- Hangs a wall clock on the owner's screw: 4 mm shank, 8 mm head. One per clock, 20,000 a year, indoors.
- Datum: the flat back of the wooden frame at XII, on a point 365 mm above the clock's axis. This flat back extends 15 mm above the point and 14 mm below it.
- Two pilot holes in the wood, 2 mm wide and 17 mm deep, lie 22 mm either side of the datum, for 2.9 x 16 mm screws.
- Between them a lug 15 mm wide stands 0.4 mm proud of the wood. The hanger must not touch it.
- The clock's works reach 16.9 mm behind the frame. Two bumpers lower down are 19 mm high, and the clock should hang parallel to the wall.
- Load: 115 N downward.

The screw's head needs space behind the keyhole and the works need space in front of the wall. A bridge gives both. I bend it from 1.52 mm DC01 steel in a progressive die and zinc-plate it.

It rises 19 mm to match the bumpers. The legs are 24.5 mm apart inside and straddle the lug. The feet take the two screws in 3.2 mm holes, clear of the bends.

The strip is 22 mm wide and stands edge-on to the load. Each leg sees 57.5 x 18.2 / 123 = 9 MPa. The foot is worse: twisted by the same moment, it sees up to 3 x 1,046 / (22 x 1.52²) = 62 MPa in shear, still elastic. Tipping about the foot's edge pulls each wood screw with about 95 N, to be tested.

The keyhole has a 9 mm entry and a 4.5 mm slot running 7 mm upward, so the clock drops onto the shank. The inside bend radius equals the thickness.

The part in FreeCAD (millimetres):

```python
"""Hanger."""

import FreeCAD as App
import Part
from FreeCAD import Vector

HANGER_T, HANGER_W, HANGER_L, HANGER_SPAN, HANGER_RISE, HANGER_PITCH = 1.52, 22, 60, 26, 19, 44
KEY_D, KEY_SLOT, KEY_DROP, KEY_Y, TAB_R = 9, 4.5, 7, -2.5, 2
CLEAR_D = 3.2


def edges_at(shape, x, y, z):
    """Edges centred on (+-x, +-y, z)."""
    found = []
    for edge in shape.Edges:
        c = edge.CenterOfMass
        if Vector(abs(c.x), abs(c.y), c.z).distanceToPoint(Vector(x, y, z)) < 1e-4:
            found.append(edge)
    return found


def bent_strip(t, bend_r, width):
    """Strip along x, bent down between its two feet."""
    inner, outer = (HANGER_SPAN - t) / 2, (HANGER_SPAN + t) / 2
    upper = [(inner, t - HANGER_RISE), (inner, 0), (HANGER_L / 2, 0)]
    lower = [(HANGER_L / 2, -t), (outer, -t), (outer, -HANGER_RISE)]
    half = upper + lower
    outline = half + [(-x, z) for x, z in half[::-1]]
    points = [Vector(x, -width / 2, z) for x, z in outline]
    profile = Part.Face(Part.makePolygon(points + points[:1]))
    strip = profile.extrude(Vector(0, width, 0))

    inside = edges_at(strip, inner, 0, t - HANGER_RISE) + edges_at(strip, outer, 0, -t)
    strip = strip.makeFillet(bend_r, inside)
    outside = edges_at(strip, inner, 0, 0) + edges_at(strip, outer, 0, -HANGER_RISE)
    strip = strip.makeFillet(bend_r + t, outside)
    return strip.makeFillet(TAB_R, edges_at(strip, HANGER_L / 2, width / 2, -t / 2))


def keyhole():
    hole = Part.makeCylinder(KEY_D / 2, HANGER_RISE, Vector(0, KEY_Y, -HANGER_RISE))
    slot = Part.makeBox(KEY_SLOT, KEY_DROP, HANGER_RISE, Vector(-KEY_SLOT / 2, KEY_Y, -HANGER_RISE))
    slot_end = Part.makeCylinder(KEY_SLOT / 2, HANGER_RISE, Vector(0, KEY_Y + KEY_DROP, -HANGER_RISE))
    return hole.multiFuse([slot, slot_end]).removeSplitter()


# Keyhole bridge that keeps the movement off the wall
hanger = bent_strip(HANGER_T, HANGER_T, HANGER_W).cut(keyhole())
for x in (-HANGER_PITCH / 2, HANGER_PITCH / 2):
    hanger = hanger.cut(Part.makeCylinder(CLEAR_D / 2, HANGER_RISE, Vector(x, 0, -HANGER_RISE)))

result = hanger.removeSplitter()
Part.show(result)
```
